- First reduction wheel in a small geared motor unit, running in grease at up to about 3,200 rpm.
- Driven by a 10-tooth pinion: module 0.3, 20° teeth, profile shift +0.4, axis 9.45 mm away.
- Torque at stall: 0.037 N m.
- It must grip a coaxial bronze pinion whose seat is a ring of ten tooth tips, 3.25 mm across, and which is pressed in from above.
- Datum: the wheel's lower face. The fixed deck is 0.2 mm below; a pad on it, 5 mm across round the axis, reaches up to this face and carries the wheel. Another turning gear begins 1.35 mm above.
- Fixed supports stand 8.4 mm from the wheel's axis on two sides.
- The axes stand in moulded plastic, so their distance varies a little.
- 30,000 a year.

The centre distance sets the count: 2 × 9.45 / 0.3 − 10 = 53 teeth. A shift of −0.4 cancels the pinion's +0.4. The wheel is then 16.26 mm across and clears the supports by about 0.27 mm.

The tooth force is only 0.037 / 0.00795 = 4.7 N. A face of 0.8 mm gives a unit load of 4.7 / (0.8 × 0.3) = 20 MPa, which is light for brass, and leaves 0.55 mm below the next gear.

It is a flat disc, turned from bar and hobbed. The teeth are thinned by 0.04 mm for backlash, since the centres vary. The 3.2 mm bore is 0.05 mm smaller than the pinion's seat, so the tooth tips bite in like a knurl and no key is needed. A 0.1 mm lead-in starts the press.

The model, in CadQuery:

```python
"""First wheel."""

import math
import cadquery as cq

EDGE = 0.1
BACKLASH, STEEL_BACKLASH, BRASS_BACKLASH, PRESSURE_ANGLE = 0.04, 0.02, 0.03, 20
STAGES = [(0.3, (10, 0.4, 0), (53, -0.4, BACKLASH), 0.8), (0.3, (10, 0.4, 0), (48, -0.23, BACKLASH), 1.1),
          (0.4, (10, 0.4, STEEL_BACKLASH), (33, 0, BRASS_BACKLASH), 2.2), (0.5, (10, 0.4, STEEL_BACKLASH), (31, 0.3, BRASS_BACKLASH), 4.2)]
WHEEL = [dict(module=m, teeth=z, shift=x, backlash=b, pressure_angle=PRESSURE_ANGLE) for m, _, (z, x, b), _ in STAGES]
FACE = [stage[3] for stage in STAGES]
SEAT_D = [3.2, 4.5, 5.5]  # the bores of wheels 1 to 3


def tip_d(gear):
    return gear["module"] * (gear["teeth"] + 2 + 2 * gear["shift"])


def tooth_gaps(height, module, teeth, shift, backlash, pressure_angle):
    """The gaps between involute teeth; a tooth stands on +X."""
    angle, pitch = math.radians(pressure_angle), module * teeth / 2
    base, root, past = pitch * math.cos(angle), pitch - module * (1.25 - shift), pitch + module * (1.05 + shift)
    thick = module * (math.pi / 2 + 2 * shift * math.tan(angle)) - backlash

    def flank(r, side):
        roll = math.acos(min(base / r, 1))
        half = math.pi / teeth - thick / (2 * pitch) - (math.tan(angle) - angle) + (math.tan(roll) - roll)
        return r * math.cos(half), side * r * math.sin(half)

    start = max(base, root)
    middle = start + 0.45 * (past - start)
    outline = cq.Workplane("XY").moveTo(*flank(root, 1))
    if root < base:
        outline = outline.lineTo(*flank(base, 1))
    outline = (
        outline.threePointArc(flank(middle, 1), flank(past, 1))
        .threePointArc((past, 0), flank(past, -1))
        .threePointArc(flank(middle, -1), flank(start, -1))
    )
    if root < base:
        outline = outline.lineTo(*flank(root, -1))
    gap = outline.threePointArc((root, 0), flank(root, 1)).close().extrude(height).val()
    return (
        cq.Workplane("XY")
        .polarArray(0, 180 / teeth, 360, teeth)
        .eachpoint(lambda loc: gap.moved(loc))
    )


def socket(d, mouth, end, lead):
    """A straight hole with a lead-in at its mouth."""
    points = [(0, mouth), (d + 2 * lead, mouth), (d, mouth + math.copysign(lead, end - mouth)), (d, end), (0, end)]
    return (
        cq.Workplane("XZ")
        .polyline([(diameter / 2, z) for diameter, z in points])
        .close()
        .revolve(360, (0, 0), (0, 1))
    )


k = 0

result = (
    cq.Workplane("XY")
    .circle(tip_d(WHEEL[k]) / 2)
    .extrude(FACE[k])
    .cut(socket(SEAT_D[k], FACE[k], 0, EDGE))
    .cut(tooth_gaps(FACE[k], **WHEEL[k]))
)
```
